This part joins an outer-rotor motor's magnet ring to its shaft. Heights run from the front of the hub bearing toward the open rotor face.

- Hub bearing 8 x 14 x 4, from 0 to 4 mm, tight inside.
- Shaft: 12 teeth, module 0.4, 20°, shift +0.6, tips 5.6 mm, up to 4.8 mm; then a 4.015 mm pilot to 7.4 mm.
- Steel ring: 84.2 mm bore, 87 mm outside, from -7 to 5 mm, bonded on.
- 42 magnets, 5 mm wide, 1.5 thick, inside the ring from -6 to 2 mm; they need even spacing.
- Stator: coil ends reach 4.5 mm high, between 31 and 40 mm radius. They need cooling air.
- Sensor magnet: disc 6 x 2 mm on the axis, outer face at 9.5 mm, the highest point allowed.
- 3.1 N m at stall, 3,120 rpm.
- 1,000 a year.

Low inertia and a true-running ring matter most, so the spider is 7075-T6. Spigot, bearing seat and hub bores are finished in one chucking. The windows are milled while the blank is still solid; hollowing the underside then opens them.

Eight spokes, 4 mm wide and 2 mm thick, pass 0.5 mm above the coil ends and let air through. The spigot is 84.15 mm across and 3 mm long. At stall its bond carries 3,100 / 42 = 74 N on about 790 mm², or 0.1 MPa. It ends in a 1 mm comb of 42 notches, each 5.1 mm wide, which spaces the magnets.

The hub takes the bearing on 8.008 mm. Inside, a 4 mm long broached spline carries the torque, a 0.8 mm groove gives the broach chip room, and a 4 mm bore grips the pilot. The sensor magnet sits in a 6.1 mm pocket, 1.5 mm deep.

CAD program (CadQuery, mm):

```python
"""Rotor spider. z = 0 is the underside of its spokes, 5 mm above the front of the hub bearing.
Levels named _AT run from the motor's output face, 16 mm below the front of that bearing."""

import math
import cadquery as cq

OVERALL_D, OVERALL_T = 87, 25.5
SPIDER_AT = 21  # underside of the spokes
EDGE, LEAD = 0.2, 0.3  # broken edges, lead-in chamfers
SMALL_B = 4
HUB_BEARING_D = 8
HUB_INNER = 9.2
REAR_SMALL_AT = 16
JOURNAL_PRESS = 0.008
SUN_TEETH = 12
PLANET_TEETH = 37
MODULE = 0.4
PRESSURE_ANGLE = 20
SUN_SHIFT = 0.6
THINNING = 0.015
ALPHA = math.radians(PRESSURE_ANGLE)


def involute(angle):
    return math.tan(angle) - angle


GLUE_PLAY = 0.05
SPOKES, SPOKE_W, SPOKE_T = 8, 4, 2
WINDOW_OD, WINDOW_ID, WINDOW_R = 82.2, 17.5, 2
CONE_FOOT_D, CONE_TOP_D, CONE_H = 16, 12, 2
BOSS_D, BOSS_H = HUB_BEARING_D + JOURNAL_PRESS, SPIDER_AT - REAR_SMALL_AT
SPLINE_D, SPLINE_MINOR_D, SPLINE_L, SPLINE_PLAY = 5.6, 4.45, 4, 0.04
CHIP_ROOM_D = 5.8
CHIP_ROOM_W = 0.8
STUB_D = 4
SPIGOT_ID, SPIGOT_L, COMB_L, NOTCH_PLAY = 82.5, 3, 1, 0.1  # the spigot ends in a comb, whose teeth space the magnets
BAND_ID = 84.2
POLES = 42
MAGNET_W = 5
SENSOR_D, SENSOR_T, SENSOR_PLAY = 6, 2, 0.1  # the encoder magnet, magnetised across
SENSOR_AT = OVERALL_T - SENSOR_T


def polar(r, angle):
    return r * math.cos(math.radians(angle)), r * math.sin(math.radians(angle))


def broken(corners):
    """The points of a closed section (r, z); a third number chamfers that corner."""
    points = []
    for before, here, after in zip(corners[-1:] + corners, corners, corners[1:] + corners[:1]):
        if len(here) == 2:
            points.append(here)
            continue
        for other in (before, after):
            share = here[2] / math.dist(here[:2], other[:2])
            points.append(tuple(here[k] + (other[k] - here[k]) * share for k in (0, 1)))
    return points


def half_tooth(teeth, shift, thinning, r):
    """Half the angle of an involute tooth at radius r; below the base circle the flank is radial."""
    pitch_r, thick = MODULE * teeth / 2, MODULE * (math.pi / 2 + 2 * shift * math.tan(ALPHA)) - thinning
    return math.degrees(thick / 2 / pitch_r + involute(ALPHA) - involute(math.acos(min(pitch_r * math.cos(ALPHA) / r, 1))))


SUN_PHASE = 180 / SUN_TEETH * (PLANET_TEETH % 2)  # the first tooth stands half a pitch, 15°, from the middle of a spoke
SPIGOT_D, SPIGOT_END_Z, NOTCH_W = BAND_ID - GLUE_PLAY, -SPIGOT_L - COMB_L, MAGNET_W + NOTCH_PLAY
SENSOR_Z, BOSS_SEAT_Z = SENSOR_AT - SPIDER_AT, SMALL_B - BOSS_H
SPLINE_END_Z, HUB_STOP_Z = SPLINE_L - BOSS_H, SPLINE_L + CHIP_ROOM_W - BOSS_H


def spline_outline():
    """The hub's bore, which takes the shaft's twelve teeth."""
    radii = (SPLINE_MINOR_D / 2, (SPLINE_MINOR_D + SPLINE_D) / 4, SPLINE_D / 2 + SPLINE_PLAY)
    flank = [(r, half_tooth(SUN_TEETH, SUN_SHIFT, THINNING - SPLINE_PLAY, r)) for r in radii]
    corners = [(r, side * half) for side in (-1, 1) for r, half in flank[::-side]]
    return [polar(r, SUN_PHASE + k * 360 / SUN_TEETH + a) for k in range(SUN_TEETH) for r, a in corners]


def window_sketch():
    return (
        cq.Sketch()
        .circle(WINDOW_OD / 2)
        .circle(WINDOW_ID / 2, mode="s")
        .parray(OVERALL_D / 4, 0, 360, SPOKES)
        .rect(OVERALL_D / 2, SPOKE_W, mode="s")
        .reset()
        .vertices()
        .fillet(WINDOW_R)
    )


spider = (
    cq.Workplane("XZ")
    .polyline(broken([
        (BOSS_D / 2, -BOSS_H, LEAD), (BOSS_D / 2, BOSS_SEAT_Z), (HUB_INNER / 2, BOSS_SEAT_Z), (HUB_INNER / 2, 0),
        (SPIGOT_ID / 2, 0), (SPIGOT_ID / 2, SPIGOT_END_Z),
        (SPIGOT_D / 2, SPIGOT_END_Z, LEAD), (SPIGOT_D / 2, 0), (OVERALL_D / 2, 0), (OVERALL_D / 2, SPOKE_T, LEAD),
        (CONE_FOOT_D / 2, SPOKE_T), (CONE_TOP_D / 2, SPOKE_T + CONE_H), ((SENSOR_D + SENSOR_PLAY) / 2, SPOKE_T + CONE_H, EDGE),
        ((SENSOR_D + SENSOR_PLAY) / 2, SENSOR_Z), (STUB_D / 2, SENSOR_Z), (STUB_D / 2, HUB_STOP_Z, EDGE), (CHIP_ROOM_D / 2, HUB_STOP_Z),
        (CHIP_ROOM_D / 2, SPLINE_END_Z), (SPLINE_MINOR_D / 2, SPLINE_END_Z), (SPLINE_MINOR_D / 2, -BOSS_H, LEAD)]))
    .close()
    .revolve(360, (0, 0, 0), (0, 1, 0))
)
spider = spider.cut(cq.Workplane("XY").placeSketch(window_sketch()).extrude(SPOKE_T))
# the windows' upper edges; the full circles at that level stay sharp
spider = (
    spider.edges()
    .filter(lambda e: abs(e.Center().z - SPOKE_T) < 1e-4 and not e.IsClosed())
    .chamfer(EDGE)
)
spider = spider.cut(
    cq.Workplane("XY", origin=(0, 0, -BOSS_H)).polyline(spline_outline()).close().extrude(SPLINE_L)
)
notches = (  # a notch for each magnet
    cq.Workplane("XY", origin=(0, 0, SPIGOT_END_Z))
    .polarArray(SPIGOT_ID / 2, 0, 360, POLES)
    .rect(OVERALL_D - SPIGOT_ID, NOTCH_W)
    .extrude(COMB_L)
)

result = spider.cut(notches)
```
